The closing piece of a DN25 vacuum valve turns 90° about a vertical stem between two soft seats. Heights are from its centre.

- Flow bore 25 mm, in line with the pipe when open.
- Each seat touches it between circles of 25 and 28 mm round the pipe's axis, and must be fully covered when shut, with 3° of error.
- It turns in a 42 mm bore.
- Stem: a tang 5.8 mm thick and 15 mm wide ends at 15.5 mm, under a collar at 20 mm. Both can drop by 0.9 mm.
- Torque up to 16 N·m.
- When shut, the ball must be free to move along the pipe onto either seat.
- Gas around the ball must pump out while the valve is open.
- Dusty exhaust, no coating; 3,000 a year.

Overlap sets the diameter. With 0.5 mm radii on the bore's mouths, which spare the seats, a 40 mm ball leaves about 3.7° before the bore reaches the 28 mm circle. At 38 mm the mouths would uncover part of the seats' contact even when exactly shut.

The slot is 6 mm wide and runs right across the ball at right angles to the bore. When shut it lies along the pipe, so the ball can slide on the tang. Its floor at 14.5 mm is a compromise: 2 mm above the bore, 0.5 mm outside the sealing circle, and just below the tang at its lowest. A flat at 19 mm clears the stem's collar.

A 3 mm hole joins slot and bore, and vents the surrounding space when open.

I turn the ball from 316 bar, mill the slot, then grind and polish the sphere, because the soft seats seal on its finish.

CAD program (build123d, mm):

```python
"""Ball. Bored along Z; the drive slot and its vent face +Y."""

from build123d import *

BORE = 25
BALL_D, BALL_TOP, SLOT_W, SLOT_Z, VENT_D, MOUTH_R = 40, 19, 6, 14.5, 3, 0.5


def circles(part, diameter):
    return part.edges().filter_by(GeomType.CIRCLE).filter_by(lambda e: abs(2 * e.radius - diameter) < 0.01)


with BuildPart() as ball:
    Sphere(BALL_D / 2)
    Hole(BORE / 2)
    fillet(circles(ball, BORE), MOUTH_R)
    split(bisect_by=Plane.ZX.offset(BALL_TOP), keep=Keep.BOTTOM)
    with BuildSketch(Plane.ZX.offset(SLOT_Z)):
        Rectangle(SLOT_W, BALL_D)
    with BuildSketch(Plane.ZX):
        Circle(VENT_D / 2)
    extrude(amount=BALL_D / 2, mode=Mode.SUBTRACT)

result = ball.part
```
